An operator's button box sits on top of a robot, at its front edge, and has to come off as one unit for service. We need the piece between box and robot, 30 a year.

Datum: the middle of the front panel's outer face, at the top of the cover; y runs to the rear. The box is 184 mm wide and reaches from y −10 to 52. Its floor has bosses for 2.9 mm tapping screws at x ±70, y 17 and 40, and cable openings at x ±30, y 40. The two cable bundles need 12 mm grommets for a 3 mm panel. The cover is thin sheet, with 10 mm clearance holes under the bosses and 18 mm holes under the cable openings. Beneath it runs a slotted rail, 30 mm wide, that takes M5 nuts anywhere along its middle at y 17; the cover will be drilled to suit. Posts stand at x ±193.

Someone may hit the stop button with 200 N, rearward, 37 mm above the cover. Splashes occur.

The box hides everything under it, so the screws that hold it to the robot have to lie outside its 184 mm. A flat plate that sticks out to both sides solves this: two M5 screws come out, the seal under the plate is cut, and the box lifts off complete.

The plate is 3 mm aluminium, laser-cut and anodised, since its ends show and get wet. The thickness is what the grommets need. It is 260 mm long, with its M5 holes at x ±115. That is 23 mm outside the box and well inside the posts.

From front to rear it covers y 2 to 60, so it carries all four bosses. Their screws come from below through 3.2 mm holes, and the heads sit in the cover's clearance holes. Two 12 mm holes pass the cables.

If the plate lay dry on the cover, water would creep under it and run down the cables into the robot. So it is set in a 3 mm bead of silicone, along its whole edge and round both M5 holes. The bead needs room: a plate that ended at y 50 would reach only 1 mm past the cover's 18 mm cable holes. This one reaches 11 mm past them, and its rear edge lies 8 mm behind the box, where the bead can be seen. That ledge catches water from the box's back, so silicone also fills the grommets round the cables. The four boss screws get silicone under their heads, since water that creeps under the box would run through their holes into the robot.

A thin blade frees the plate for service, and it goes back on a new bead. At the cables the blade may go in only 10 mm from the rear edge, since the cover's holes begin at 11 mm.

A hit on the stop button gives 200 N × 37 mm = 7.4 Nm. The thin cover gives way behind the rail, so the plate bears on the rail's rear edge, 15 mm behind the M5 screws, which share about 490 N.

CAD program (build123d, mm):

```python
"""Box plate."""

from build123d import *

SKIN = 2
BRACKET_T = 3
PROFILE = 30
POST_Y = SKIN + PROFILE / 2
BOX_PLATE, BOX_PLATE_SCREW_X = (260, 58), 115  # reaches 11 past the cover's cable holes, as room for a bead of silicone
BOX_LEAD_X, BOX_FIX_Y = 30, 40
BOX_FEET = [(s * 70, y) for s in (1, -1) for y in (POST_Y, BOX_FIX_Y)]
LEAD_HOLE = 12  # for grommets
CLEAR = {3: 3.4, 4: 4.5, 5: 5.5, 6: 6.6, 8: 9, 10: 11}  # ISO 273 medium
SIDES = (1, -1)
CUT = Mode.SUBTRACT


def circles(spots, d):
    with Locations(*spots):
        Circle(d / 2, mode=CUT)


def mirrored(spots):
    return [(s * x, y) for x, y in spots for s in SIDES]


with BuildPart() as plate:
    with BuildSketch():
        with Locations((0, SKIN + BOX_PLATE[1] / 2)):
            RectangleRounded(*BOX_PLATE, 3)
        circles(mirrored([(BOX_PLATE_SCREW_X, POST_Y)]), CLEAR[5])
        circles(BOX_FEET, 3.2)
        circles(mirrored([(BOX_LEAD_X, BOX_FIX_Y)]), LEAD_HOLE)
    extrude(amount=BRACKET_T)

result = plate.part
```
